This is the front half of a carrier for a 60 mm server fan. Sizes count from the fan's axis and the inlet face; left is as seen from behind.

- Slides down a bay 65.6 mm wide; floor 33.1 mm below the axis.
- Fan: 60 mm square, starting 6.5 mm behind the face. Rubber stalks, 3.8 mm thick with 5 mm heads, hold it on a 50 mm square and need a 1.2 mm seat, 4.3 mm deep.
- Rear half: meets at 25.5 mm. Four loops, top and bottom at 9 mm either side, catch at 12.5 mm by 5 mm openings.
- Side plates reach from 19.7 mm below to 19.7 mm above (16.2 on the left); their 1.5 mm rims hook inward. From each, an 18 mm wide arm, centred on the joint, goes on up and bends in through the top wall to a finger pad, whose inner face stands 20.7 mm from the axis. The left plate is the latch, whose pad swings 3 mm further in and must stop on that wall; the right one is the grip.
- Plug, 6.5 × 16.6 mm, in the bottom: centred 22.3 mm left and 21.3 mm back, floating 0.5 mm. A 1.2 × 2 mm rib on its front end shows which way round it goes.
- A 12 mm finger pushing 30 N must not reach blades 10.7 mm behind the face.
- V-0; 200,000 a year.

A finger, a floating plug and a narrow bay set this shape. It is moulded in PC-ABS V0 and pulled along the air, so the walls carry 0.6° of draft and the bumps for the loops need no slide.

The side walls are 1.8 mm thick. The bottom is 1 mm, which leaves 0.6 mm under the fan, and thickens round the plug.

The guard has three rings, 1.4 mm wide and 3.2 mm deep, on spokes 4.4 mm deep. Its widest hole passes a ball of about 9.5 mm. The outer ring spans 17.7 mm between spokes, so 30 N gives 30 × 17.7 / 8 / 2.4 ≈ 28 MPa, against roughly 50 MPa for the material.

The corner posts and the top bar are cored from inside to keep the walls even. A U-shaped seat, open at the joint, lets the plug drop in. A notch at the seat's front end takes the plug's polarising rib, so a reversed plug keeps the shells from closing.

The part in build123d (millimetres):

```python
"""Inlet shell."""

from math import radians, tan
from build123d import *

DRAFT = 0.6
SLOPE = tan(radians(DRAFT))
HOLE_PITCH = 50
FAN_H = 38
WIDTH, TOP, FACE_BOTTOM, TOP_R, FOOT_R, EDGE_R = 64.6, 33, -29.8, 2, 5.5, 0.5
WALL, FLOOR = 1.8, 1
BOTTOM = -31.6  # behind the face the bottom steps out, to leave a wall that fills round the fan
POST_H, DAMPER_GAP = 5.5, 1
FAN_Z = POST_H + DAMPER_GAP
DEPTH = FAN_H + 2 * FAN_Z
SPLIT = DEPTH / 2
BAR_TOP, BAR_BOTTOM, POST_IN, POST_R = 27.8, -27.5, 19.7, 5
LATCH_END, LATCH_HEEL = 16.2, [(-27.4, 16.2), (-25.2, POST_IN)]
RECESS_D = 8.3
RECESS_FLOOR_D = 6.8
RECESS_H = 4.3
CORE_OUTS = [(29.2, 29.9, 2.4), (-29.2, 29.9, 2.4), (-29.2, 18.6, 2), *[(x, y, 1.6) for x in (-29.6, 29.6) for y in (-21.6, 21.6)]]  # x, y, diameter
RAIL_IN = 28
GUARD_RINGS, GUARD_BAR, GUARD_H, SPOKE_W, SPOKE_H = (8, 15.5, 22.5), 1.4, 3.2, 1.7, 4.4
SPOKES = {0: 56.8, 45: 61.6, 90: 58, 135: 61.6}  # angle: length
LOOP_X = 9
LOOP_SLOT = 5
LOOP_CATCH = 13
BUMP_H = 0.75
NECK_D = 3.8
NECK_LEAD = 0.4
FIT, RIM_W, RIM_T = 0.2, 3.6, 1.5
HOOK_W = 6
HOOK_L = 1
HOOK_H = 0.8
ARM_W = 18
ARM_T = 2.6
ARM_ROOT = 7
PAD_IN = 9
LATCH_SWING = 6.5
FINGER_WELL = ARM_W + 2 * FIT  # guides the arm
LATCH_STOP = WIDTH / 2 - PAD_IN - ARM_T - (TOP + 0.7 - ARM_ROOT) * tan(radians(LATCH_SWING))
PLUG_W = 6.5
PLUG_L = 16.6
FLOAT = 0.5
PLUG_X = -22.3
PLUG_Z = 21.3
SEAT_X, SEAT_Y = (-28.5, -14), -33.1  # the wall is thickened round the plug
POLE_W = 1.2
POLE_L = 2


def turned(*profile):
    """A solid of revolution about z from (radius, height) corners."""
    with BuildPart() as part:
        with BuildSketch(Plane.XZ):
            Polygon(*profile, align=None)
        revolve(axis=Axis.Z)
    return part.part


def block(x0, x1, y0, y1, z0, z1, taper=0):
    """A box that grows from z0 to z1, and narrows on its way by the taper."""
    with BuildPart() as part:
        with BuildSketch(Plane.XY.offset(z0)):
            with Locations(((x0 + x1) / 2, (y0 + y1) / 2)):
                Rectangle(abs(x1 - x0), abs(y1 - y0))
        extrude(amount=z1 - z0, taper=taper)
    return part.part


def outline(bottom, inset=0.0):
    """The carrier seen along the air."""
    with BuildSketch() as sketch:
        with Locations((0, (TOP - inset + bottom) / 2)):
            Rectangle(WIDTH - 2 * inset, TOP - inset - bottom)
        fillet(sketch.vertices().group_by(Axis.Y)[-1], max(TOP_R - inset, 0.8))
        fillet(sketch.vertices().group_by(Axis.Y)[0], FOOT_R - inset)
    return sketch.sketch


def shell_opening():
    """The air's way between bars and corner posts, open at both sides for latch and grip."""
    with BuildPart() as opening:
        with BuildSketch() as sketch:
            Polygon((-POST_IN, BAR_TOP), (-POST_IN, POST_IN), *LATCH_HEEL[::-1], (-WIDTH, LATCH_END), (-WIDTH, -POST_IN), (-POST_IN, -POST_IN),
                    (-POST_IN, BAR_BOTTOM), (POST_IN, BAR_BOTTOM), (POST_IN, -POST_IN), (WIDTH, -POST_IN), (WIDTH, POST_IN),
                    (POST_IN, POST_IN), (POST_IN, BAR_TOP), align=None)
            fillet(sketch.vertices().filter_by(lambda v: abs(abs(v.X) - POST_IN) + abs(abs(v.Y) - POST_IN) < 0.01), POST_R)
        extrude(amount=SPLIT + 1, taper=-DRAFT)
    return opening.part


def finger_wells():
    """Room for the two pads; the edge of the top wall stops the latch and backs the grip."""
    z = SPLIT - FINGER_WELL / 2
    return [block(x, far, 0, WIDTH, z, SPLIT + 1, -DRAFT) for x, far in ((-LATCH_STOP, -WIDTH), (WIDTH / 2 - PAD_IN - ARM_T - 0.1, WIDTH))]


def plug_seat(middle):
    """A U in the bottom wall, for a plug whose middle lies that far from the shell's face."""
    half = PLUG_W / 2 + FLOAT
    return block(PLUG_X - half, PLUG_X + half, -WIDTH, BAR_BOTTOM, middle - PLUG_L / 2 - FLOAT, SPLIT + 1, -DRAFT)


def pole_notch():
    """For the plug's polarising rib: with the plug turned round, the shells don't close."""
    half = POLE_W / 2 + FLOAT
    return block(PLUG_X - half, PLUG_X + half, -WIDTH, BAR_BOTTOM, PLUG_Z - PLUG_L / 2 - POLE_L - FLOAT, PLUG_Z, -DRAFT)


def hook_y(end):
    return (end - POST_IN) / 2


def rail_seats():
    """Where the rims of latch and grip lie on the rails, with a pocket for each hook."""
    seats = []
    for side, end in ((-1, LATCH_END), (1, POST_IN)):
        inner, catch, y = side * (RAIL_IN - 1), side * (WIDTH / 2 - RIM_W + HOOK_L + FIT), hook_y(end)
        seats.append(block(inner, side * WIDTH / 2, -POST_IN - 0.05, end + 0.05, 0, RIM_T + FIT / 2))
        seats.append(block(inner, catch, y - HOOK_W / 2 - 2 * FIT, y + HOOK_W / 2 + 2 * FIT, 0, RIM_T + HOOK_H + FIT))
    return seats


def recess():
    return turned((0, 0), (RECESS_D / 2, 0), (RECESS_FLOOR_D / 2, RECESS_H), (0, RECESS_H))


def snap_places():
    """On the top and bottom walls at the split, with y pointing outward."""
    grown = (SPLIT - POST_H) * SLOPE
    return [Location((x, y, SPLIT), turn) for x in (-LOOP_X, LOOP_X) for y, turn in ((TOP + POST_H * SLOPE + grown, 0), (BOTTOM - grown, 180))]


def shell():
    """What both shells share: face on z = 0, walls up to the split."""
    neck_hole = turned((0, 0), (NECK_D / 2, 0), (NECK_D / 2, POST_H - NECK_LEAD), (NECK_D / 2 + NECK_LEAD, POST_H), (0, POST_H))
    with BuildPart() as part:
        with BuildSketch():
            add(outline(FACE_BOTTOM))
        with BuildSketch(Plane.XY.offset(POST_H)):
            add(outline(BOTTOM, -POST_H * SLOPE))
        loft(ruled=True)
        extrude(part.faces().sort_by(Axis.Z)[-1], SPLIT - POST_H, taper=-DRAFT)
        with BuildSketch(Plane.XY.offset(POST_H)):
            add(outline(BOTTOM + FLOOR, WALL))
        extrude(amount=SPLIT, taper=-DRAFT, mode=Mode.SUBTRACT)
        add([shell_opening(), *finger_wells()], mode=Mode.SUBTRACT)
        fillet(part.edges().group_by(Axis.Z)[0], EDGE_R)
        with BuildSketch(Plane.XY.offset(WALL)):  # bar and posts are cored from inside
            with Locations((0, TOP - WALL - 0.1)):
                RectangleRounded(2 * POST_IN + 4, 1.9, 0.5, align=(Align.CENTER, Align.MAX))
                Rectangle(2 * CORE_OUTS[0][0], 1.1, align=(Align.CENTER, Align.MAX))
            for x, y, diameter in CORE_OUTS:
                with Locations((x, y)):
                    Circle(diameter / 2)
        extrude(amount=POST_H - WALL, taper=-DRAFT, mode=Mode.SUBTRACT)
        with BuildSketch(Plane.YZ):
            Polygon((BAR_BOTTOM + 1, 0.5), (BAR_BOTTOM + 1, POST_H), (BOTTOM + FLOOR + 0.5, POST_H), align=None)
        extrude(amount=POST_IN - 0.5, both=True, mode=Mode.SUBTRACT)
        for side in (-1, 1):
            add(block(side * RAIL_IN, side * (WIDTH / 2 - WALL), -POST_IN - 0.5, POST_IN + 0.5, RIM_T, POST_H, DRAFT))
        add(rail_seats(), mode=Mode.SUBTRACT)
        with GridLocations(HOLE_PITCH, HOLE_PITCH, 2, 2):
            add([recess(), neck_hole], mode=Mode.SUBTRACT)
    return part.part


with BuildPart() as part:
    add(shell())
    with BuildSketch():  # finger guard
        for r in GUARD_RINGS[::-1]:
            Circle(r + GUARD_BAR / 2)
            Circle(r - GUARD_BAR / 2, mode=Mode.SUBTRACT)
    extrude(amount=GUARD_H, taper=DRAFT)
    with BuildSketch() as spokes:  # deep spokes keep a pushing finger from the rotor
        for turn, length in SPOKES.items():
            Rectangle(length, SPOKE_W, rotation=turn)
        fillet(spokes.vertices().filter_by(lambda v: Vector(v).length < GUARD_RINGS[0]), 0.8)
    extrude(amount=SPOKE_H, taper=DRAFT)
    add(block(*SEAT_X, SEAT_Y, BOTTOM + FLOOR / 2, SPLIT, POST_H, DRAFT))
    add([plug_seat(PLUG_Z), pole_notch()], mode=Mode.SUBTRACT)
    with BuildPart(mode=Mode.PRIVATE) as bump:
        with BuildSketch(Plane.YZ):
            with Locations((0, -LOOP_CATCH)):
                Polygon((-0.5, 0), (BUMP_H, 0), (BUMP_H, 0.6), (0.08, 2), (-0.02, LOOP_CATCH), (-0.5, LOOP_CATCH), align=None)
        extrude(amount=LOOP_SLOT / 2 - FIT, both=True)
    with Locations(*snap_places()):
        add(bump.part)

result = part.part
```
